- Job: close the top of a drone's fuselage and carry its shape out to both wing roots.
- Datum: x forward from the main axle, y from the centre plane, z from the boom axes.
- Rim lies at z 27, on the fuselage sides and on a fairing under each wing stub.
- Ends at the firewall, x -295, and at the hatch, x 590.
- Wing roots at y ±320: leading edge x 226, trailing edge x -102, crest 35 mm above the rim.
- Covers a 30 mm wing tube at x 118, z 36, and cables up to z 61 near the middle.
- Bonded to cross frames, and to ribs at y ±89 and ±318.
- Access needed to tank fittings at x 175 to 300 and electrics at x 372 to 530; cooling air enters between x -238 and -104.
- Satellite antenna lead at x 566; M4 scoop screw at x -252.
- Air pressure to 1.5 kPa. 120 a year.

One piece covers the back and both wing stubs, so no seam runs along the fuselage where the wing's shape begins. It is vacuum-formed from 1.2 mm polycarbonate in a hollow tool. Every point of the surface can be seen from above, so it lifts straight out.

The leading edge sweeps back from the hatch to the wing root, and the stubs cover the leads on their way outboard. A fillet joins back and strakes, and runs out over 330 mm at the front and 170 mm at the rear. The crown stands at about z 78 over the wing tube, clear of the cables.

Three openings are routed with 10 mm corners: 210 x 110 mm over the tank fittings, 176 x 130 mm over the electrics, and 134 x 64 mm for cooling air. The antenna lead gets an 8 mm hole and the scoop screw 4.5 mm. The skin ends at y ±319.92, just short of the wings.

The model, in FreeCAD:

```python
"""Deck. The fuselage's back with the strakes and the tops of both wing stubs.

The finished part has its rim's plane at z = 0, which is 27 mm above the boom axes; x and y are the airframe's.
"""

import math
import FreeCAD as App
import Part
from FreeCAD import Vector

DECK_WALL = 1.2
BOND = 0.15  # glue line between a skin and what it lies on
RIM = 0.08  # each skin ends this far from its parting
POD = [(-440, 58, -58, 8, 66), (-295, 92, -112, -5, 77), (-200, 104, -133, -16, 79), (-60, 114, -150, -30, 80), (100, 118, -156, -36, 78),
       (300, 118, -160, -41, 74), (560, 115, -166, -49, 68), (660, 111, -166, -53, 61), (755, 104, -164, -59, 48), (850, 91, -159, -68, 25),
       (900, 80, -156, -75, 8), (950, 66, -151, -84, -16), (1000, 46, -143, -97, -47), (1030, 27, -134, -108, -79), (1050, 7, -125, -118, -111)]
POD_FULLNESS = (2.4, 3)  # above and below the widest line; 2 is an ellipse
POD_DRAFT = 1.5
FIREWALL_X = -295
HATCH_X = 590
WING_Z = 27  # parting plane of wing and deck
GNSS_X = 566
LIDS = {"tank": ((112, 322), 110), "avionics": ((356, 532), 130)}  # openings in the deck: x and width
LID_R = 10
ROOT_Y = 320
STRAKE = [(0, 860, -520, 40, 14), (93, 590, -283, 38, 14), (125, 510, -228, 37, 14), (180, 405, -178, 36, 13), (250, 303, -136, 35, 12),
          (ROOT_Y, 226, -102, 34, 11), (400, 146, -58, 34, 11)]
BLEND, BLEND_FRONT, BLEND_REAR = 27, 330, 170  # depth of the fillet between back and strakes, and the lengths over which it runs out
SCOOP_WINDOW, SCOOP_SCREW = ((-238, -104), 32), (-252, 0, 81.5)  # the scoop is the engine bay's lid
CLEARANCE = {2.2: 2.5, 3: 3.4, 4: 4.5, 5: 5.5, 8: 8.1}


def fair(rows, x):
    """The row at x, on curves that pass through the rows and never overshoot them; straight beyond the ends."""
    k = min(max(sum(r[0] <= x for r in rows) - 1, 0), len(rows) - 2)
    h = rows[k + 1][0] - rows[k][0]
    t, out = (x - rows[k][0]) / h, []
    for i in range(1, len(rows[0])):
        before, rate, after = ((rows[j + 1][i] - rows[j][i]) / (rows[j + 1][0] - rows[j][0]) for j in (max(k - 1, 0), k, min(k + 1, len(rows) - 2)))
        p, q = (2 * a * rate / (a + rate) if a * rate > 0 else 0 for a in (before, after))
        bow = h * t * (1 - t) * ((p - rate) * (1 - t) - (q - rate) * t) if 0 < t < 1 else 0
        out.append(rows[k][i] + rate * h * t + bow)
    return out


def steps(first, last, count):
    return [first + (last - first) * k / count for k in range(count + 1)]


def size(span):
    return span[1] - span[0]


def border(inside, a, b):
    """The place between a (inside) and b (outside) where inside() ends."""
    for _ in range(30):
        a, b = ((a + b) / 2, b) if inside((a + b) / 2) else (a, (a + b) / 2)
    return a


def curve(points):
    spline = Part.BSplineCurve()
    spline.interpolate(Points=points, Parameters=[float(k) for k in range(len(points))])
    return spline.toShape()


def ring(*runs):
    """A closed outline of splines (lists of points) and corners (single points), joined by straight lines."""
    runs = [[Vector(*p) for p in r] if isinstance(r, list) else [Vector(*r)] for r in runs]
    edges = []
    for run, following in zip(runs, runs[1:] + runs[:1]):
        if len(run) > 1:
            edges.append(curve(run))
        if (run[-1] - following[0]).Length > 1e-6:
            edges.append(Part.LineSegment(run[-1], following[0]).toShape())
    return Part.Wire(edges)


def slab(x=(-3000, 3000), y=(-3000, 3000), z=(-3000, 3000), r=0):
    """A block between the given faces; r rounds its upright edges."""
    block = Part.makeBox(size(x), size(y), size(z), Vector(x[0], y[0], z[0]))
    if not r:
        return block
    return block.makeFillet(r, [e for e in block.Edges if abs(e.Vertexes[0].Z - e.Vertexes[1].Z) > 1])


def about(width, centre=0):
    return centre - width / 2, centre + width / 2


def pod_point(row, angle):
    """y and z on a section, from its top (0) over its left side to its bottom (180)."""
    half, bottom, mid, top = row
    s, c = math.sin(math.radians(angle)), math.cos(math.radians(angle))
    n, high = (POD_FULLNESS[0], top - mid) if c > 0 else (POD_FULLNESS[1], mid - bottom)
    r = (abs(s) ** n + abs(c) ** n) ** (-1 / n)
    return half * r * s, mid + r * c * (high - math.tan(math.radians(POD_DRAFT)) * half * r * abs(s))


def pod_angle(row, z):
    return border(lambda a: pod_point(row, a)[1] > z, 0, 180)


def pod_width(x, z):
    row = fair(POD, x)
    return pod_point(row, pod_angle(row, z))[0]


def upper_shape(s):
    """The upper line of every aerofoil, 1 at its crest; s runs from 0 at the leading edge to 1."""
    return 1.5 * math.sqrt(3 * s) * (1 - s) if 0 < s < 1 else 0


def strake_height(x, y):
    """Height of the deck above the parting."""
    le, te, above, _ = fair(STRAKE, abs(y))
    s, edge = (le - x) / (le - te), DECK_WALL + BOND
    fade = math.sin(math.pi / 2 * max(min((HATCH_X - x) / BLEND_FRONT, (x - FIREWALL_X) / BLEND_REAR, 1), 0))
    half, _, mid, top = fair(POD, x)
    n, y, blend = POD_FULLNESS[0], abs(y) / (1 + 0.4 * fade ** 2), BLEND * math.sqrt(fade) + 4
    back = mid + (top - mid - math.tan(math.radians(POD_DRAFT)) * y) * max(1 - (y / half) ** n, 0) ** (1 / n) - WING_Z
    back = max(back, 0) if abs(back) > blend else (back + blend) ** 2 / (4 * blend)
    shelf = edge + fade * above * upper_shape(s)
    return shelf + back * (1 - shelf / (top - WING_Z))


def strake_inner(x, y, inset):
    """The same for a surface that lies inset inside."""
    z = strake_height(x, y)
    dx, dy = z - strake_height(x + 0.1, y), z - strake_height(x, abs(y) + 0.1)
    slope = math.hypot(dx, dy) or 1
    return min(strake_height(x + inset * math.sin(a) * dx / slope, abs(y) + inset * math.sin(a) * dy / slope) - inset * math.cos(a) for a in steps(0, math.pi / 2, 6))


def strake_width(x):
    if x >= HATCH_X or x <= FIREWALL_X:
        return pod_width(x, WING_Z)
    width = border(lambda y: fair(STRAKE, y)[1] < x < fair(STRAKE, y)[0], 0, 2 * ROOT_Y)
    return width if width < ROOT_Y else ROOT_Y + 50 * math.tanh((width - ROOT_Y) / 50)


def strake_arch(x, inset=0):
    """The section of the deck from rim to rim."""
    width = strake_width(x) - inset * math.hypot(1, (strake_width(x + 2) - strake_width(x - 2)) / 4)
    angles = steps(-1.5, 1.5, 30)
    places = [width * math.sin(a) / math.sin(angles[-1]) for a in angles]
    high = [max(strake_inner(x, y, inset), 0.5) if inset else strake_height(x, y) for y in places]
    high = [DECK_WALL + BOND - inset / 2 if abs(y) > width - 0.01 else z for y, z in zip(places, high)]
    return [(x, y, z) for y, z in zip(places, high)]


def strake_stations():
    return steps(FIREWALL_X - 1, HATCH_X + 1, 42)


def strake_skin():
    """The deck before it is trimmed."""
    def section(x):
        outer, inner = strake_arch(x), strake_arch(x, DECK_WALL)
        rim = lambda k: [(x, line[k][1], RIM) for line in (outer, inner)]
        return ring(outer, *rim(-1), inner[::-1], *rim(0)[::-1])
    return Part.makeLoft([section(x) for x in strake_stations()], True, False, False, 8)


def deck_holes():
    return [Part.makeCylinder(d / 2, 7, Vector(x, 0, strake_height(x, 0) - 4)) for x, d in ((GNSS_X, 8), (SCOOP_SCREW[0], CLEARANCE[4]))]


def scoop_window():
    return slab(SCOOP_WINDOW[0], about(2 * SCOOP_WINDOW[1]), (20, 80), 10)


def lid_opening(name):
    span, width = LIDS[name]
    return slab(span, about(width), (0, 120 - WING_Z), LID_R)


deck = strake_skin()
deck = deck.common(slab(x=(FIREWALL_X, HATCH_X), y=about(2 * (ROOT_Y - RIM))))
for opening in [scoop_window(), *[lid_opening(name) for name in LIDS], *deck_holes()]:
    deck = deck.cut(opening)

result = deck
Part.show(result)
```
